Two of these posts, joined by two crossbars, make one leg frame of an office desk. Heights are from the floor.

1. The top end is welded to the underside of a flat steel plate at 701 mm.
2. The lower end stands on a levelling plug's flange, 38 mm across, whose upper face is at 29 mm. The plug's 34.1 mm body, with a knurl 34.6 mm across, is pressed up into the post.
3. Round crossbars of 12 mm meet the post from one side at 365 and 515 mm, and reach 5 mm into it.
4. A 400 N push at the floor, square to the frame, must not bend it for good. It also carries its share of 80 kg on the desk.
5. Black, and kicked by shoes daily.
6. Four a desk, 3,200 a year.

The push decides the section. At the top weld it makes 400 N × 701 mm = 280 N·m. A 38 × 2 mm tube in S235 steel has a section modulus of 1,935 mm³, so it sees 145 MPa against a yield of 235. A 30 × 2 tube would reach 243 MPa and begin to yield.

The 38 mm tube also matches the plug's flange, which bears on the whole end of the wall, and its 34 mm bore grips the knurl.

The tube is sawn to 672 mm, the distance from flange to plate. Two holes of 12.2 mm are drilled in a jig, 336 and 486 mm from the lower end and through one wall only. They locate the crossbars for welding and leave the outer side plain.

The post is powder coated with its frame. The bore is masked, because a coat there would spoil the press fit.

The model, in FreeCAD:

```python
"""Upright; the origin is at the middle of its lower end, 29 mm above the floor."""

import FreeCAD as App
import Part
from FreeCAD import Vector

HEIGHT = 737
BOARD = 30
UNDER = HEIGHT - BOARD
TUBE_D = 38
TUBE_Z = 29
RUNG_HEIGHTS = (365, 515)
TUBE_WALL = 2
RUNG_HOLE = 12.2
PLATE_T = 6
TUBE_L = UNDER - PLATE_T - TUBE_Z


def holes(piece, points, d, depth, normal):
    """Cuts holes of that depth from the plane along its normal, in the piece being built."""
    return piece.cut([Part.makeCylinder(d / 2, depth, point, normal) for point in points])


piece = Part.makeCylinder(TUBE_D / 2, TUBE_L).cut(
    Part.makeCylinder(TUBE_D / 2 - TUBE_WALL, TUBE_L)
)
piece = holes(
    piece,
    [Vector(0, 0, z - TUBE_Z) for z in RUNG_HEIGHTS],
    RUNG_HOLE,
    TUBE_D,
    Vector(1, 0, 0),
)

result = piece
Part.show(result)
```
